Seedling trays must advance one row, stand dead still while they are emptied, then advance again. The part wanted turns steady rotation into those steps.
- It is welded to a mild steel hub whose spigot is 20.8 mm across, with a flat 9 mm from the axis. The flat faces the drive shaft while the wheel is locked. A 4 mm heavy-duty spring pin holds the hub on its 15 mm shaft.
- Drive shaft: parallel, 81.5 mm away, at 12 rpm. It carries a 6 mm pin on a 21.1 mm radius and a locking disc of 13 mm radius, cut away to let the wheel pass up to 81 mm from its own axis.
- Each turn of the drive shaft must give exactly one twelfth of a turn, and a lock in between.
- Pin and locking disc stand 6 mm out from a gear's face. The wheel runs 1 mm clear of that face, so they overlap it by 5 mm.
- Torque: about 6 N m in use. A jam can put 40 N m on the drive shaft.
- Dusty, unlubricated; 150 a year.

Twelve steps a turn need twelve radial slots with twelve locking hollows between them. For the pin to enter a slot without a knock, it must move straight along it at the rim. That fixes the wheel's radius at 81.5 × cos 15° = 78.7 mm.

The slots are 6.9 mm wide for the 6 mm pin and leave it about 1 mm at its deepest point. The hollows have a 13.4 mm radius, 0.4 mm more than the locking disc, so that grit does not seize them. Between slot and hollow about 4 mm of metal remains at the rim.

Those narrow horns slide dry against steel. In mid-step a jam loads the drive pin with at most 40 N m / 21.1 mm = 1.9 kN, but near the rim the pin runs almost along the slot and its lever shrinks. A wheel that is stuck at rest, and lags by the 0.4 mm that its lock allows, meets the pin about 1.5 mm inside the rim. The lever there is only about 1.5 mm, and the force would be 40 N m / 1.5 mm = 27 kN. Another 5.5 mm further in, where the horn is 6.2 mm wide, that would bend it with 6 × 27 kN × 5.5 mm / (5 mm × (6.2 mm)²) = 4600 MPa, which no steel bears. But a stuck shaft holds the wheel only through the hub's spring pin. That shears at about 11 kN over its two sections, so at 11 kN / 2 × 15 mm = 83 N m. The horn then gets no more than 83 N m / 77 mm = 1.1 kN, which bends it with 190 MPa. A stone that wedges the wheel itself can still bend a horn, so the horns need a look after a jam, and so does the spring pin. I therefore cut the wheel from 5 mm wear plate of 450 HB, which yields at about 1200 MPa. The laser cuts it hard, so no heat treatment distorts the slots afterwards.

Six 22 mm holes take out weight. The centre hole has a flat that clocks the wheel on its hub.

The part in CadQuery (millimetres):

```python
"""Geneva wheel."""

import math
import cadquery as cq


def polar(p, r, angle):
    return (p[0] + r * math.cos(math.radians(angle)), p[1] + r * math.sin(math.radians(angle)))


def shifted(p, u, v, angle=0):
    return polar(polar(p, u, angle), v, angle + 90)


ROW_PITCH = 27
SLOPE, LOOP_R = 34, 115
NOSE = (285, 680)
BED_RUN = 23.5 * ROW_PITCH - math.radians(90 - SLOPE) * LOOP_R  # the 24th row stands where the tray is emptied

HUB_SPIGOT = 21
HUB_FLAT = 9
STAR_TEETH = 12
STAR_R = STAR_TEETH * ROW_PITCH / 2 / math.pi
INDEX = shifted(NOSE, LOOP_R - STAR_R, BED_RUN - 18.5 * ROW_PITCH, 90 - SLOPE)
CAMSHAFT = (158, NOSE[1])
TIMING_M = 1.5
TIMING_Z = 52
GENEVA = polar(CAMSHAFT, TIMING_M * TIMING_Z, 16)  # the drive shaft
GENEVA_SPAN = math.dist(GENEVA, INDEX)
GENEVA_CRANK, GENEVA_R = (GENEVA_SPAN * f(math.pi / STAR_TEETH) for f in (math.sin, math.cos))
GENEVA_PIN = 6
LOCK_R = 13
GENEVA_T = 5


def hub_hole(wp, depth):
    """Takes a hub's spigot, with its flat toward +x."""
    r, u = HUB_SPIGOT / 2, HUB_FLAT + 0.05
    v = math.sqrt(r * r - u * u)
    return wp.moveTo(u, v).threePointArc((-r, 0), (u, -v)).close().cutBlind(-depth)


wheel = (
    cq.Workplane("XY")
    .circle(GENEVA_R)
    .extrude(-GENEVA_T)
    .polarArray(GENEVA_SPAN, 0, 360, STAR_TEETH)
    .circle(LOCK_R + 0.4)
    .cutBlind(-GENEVA_T)
    .polarArray(GENEVA_SPAN - GENEVA_CRANK + 14.5, 180 / STAR_TEETH, 360, STAR_TEETH)
    .slot2D(30 + GENEVA_PIN + 0.9, GENEVA_PIN + 0.9)
    .cutBlind(-GENEVA_T)
    .polarArray(36, 0, 360, 6)
    .circle(22 / 2)
    .cutBlind(-GENEVA_T)
)
wheel = hub_hole(wheel, GENEVA_T)

result = wheel
```
